- Two of these, one on each side, hold a gearmotor between the front and rear walls of a toy's torso.
- Datum: midway between the gearbox's two through holes; y runs fore and aft, z up.
- Gearbox: 18.8 mm thick, 3 mm holes at y = ±8.75. Its sides are flat down to 7.5 mm under the datum, where a locating peg begins on one of them, 4 mm across and 2 mm proud. Two M3 bolts, 28 mm long, pass through both plates and the box; each locknut is 4 mm high.
- Walls: inner faces at y = ±12.5, 2.5 mm thick. Each has an upright slot for the plate, 8.8 x 2.7 mm, centred on the datum's height.
- Below, screw heads on a turning hub sweep up to 12.4 mm under the datum.
- Load: 85 mN m of stall torque about the output shaft, shared by the two plates.
- Assembled by hand without glue, used indoors.
- 40,000 a year.

The bolts decide the thickness: 28 - 18.8 - 4 leaves 5.2 mm for two plates, so 2.5 mm plywood fits. At 2.7 mm, its thickest, the bolts end 0.2 mm inside the nuts. It is cut by laser.

The body is 25 mm long, and its shoulders set the distance between the walls. A tenon at each end is 9 mm high and 2.5 mm long. It presses into the 8.8 mm slot and ends flush with the wall's outer face; 0.4 mm chamfers start it by hand.

The body is 14 mm high. That leaves a 2.5 mm shoulder above and below each tenon and reaches 7 mm down, 0.5 mm short of the gearbox's peg and clear of the screw heads at 12.4. The bolt holes are 3.2 mm.

At stall the walls take 85 / 27.5 = 3.1 N each, about 1.5 N a tenon. Its 9 x 2.5 mm section is far stronger than that needs.

CAD program (build123d, mm):

```python
"""Motor plate, drawn flat about the datum: here x runs fore and aft, y up, and z through the thickness."""

from build123d import *

PLY = 2.5
LEAD_IN = 0.4  # chamfer on pressed tenons
WALL_GAP = 25  # between front and rear wall
WALL_OUT = WALL_GAP / 2 + PLY
BOLT_PITCH = 17.5
BOLT_CLEAR = 3.2
MOTOR_PLATE_H = 14
MOTOR_TENON = 9


def about(middle, size=PLY):
    return middle - size / 2, middle + size / 2


def patch(us, vs, grow=0.0, mode=Mode.ADD):
    """A rectangle between two ranges."""
    with Locations((sum(us) / 2, sum(vs) / 2)):
        Rectangle(abs(us[1] - us[0]) + grow, abs(vs[1] - vs[0]) + grow, mode=mode)


def tenon(us, vs):
    """A rectangle with a lead-in at each corner; its root lies inside the plate."""
    with BuildSketch() as shape:
        patch(us, vs)
        chamfer(shape.vertices(), LEAD_IN)
    return shape.sketch


def holes(diameter, *places):
    with Locations(*places):
        Circle(diameter / 2, mode=Mode.SUBTRACT)


with BuildPart() as plate:
    with BuildSketch():
        Rectangle(WALL_GAP, MOTOR_PLATE_H)
        add(tenon(about(0, 2 * WALL_OUT), about(0, MOTOR_TENON)))
        holes(BOLT_CLEAR, (-BOLT_PITCH / 2, 0), (BOLT_PITCH / 2, 0))
    extrude(amount=PLY / 2, both=True)

result = plate.part
```
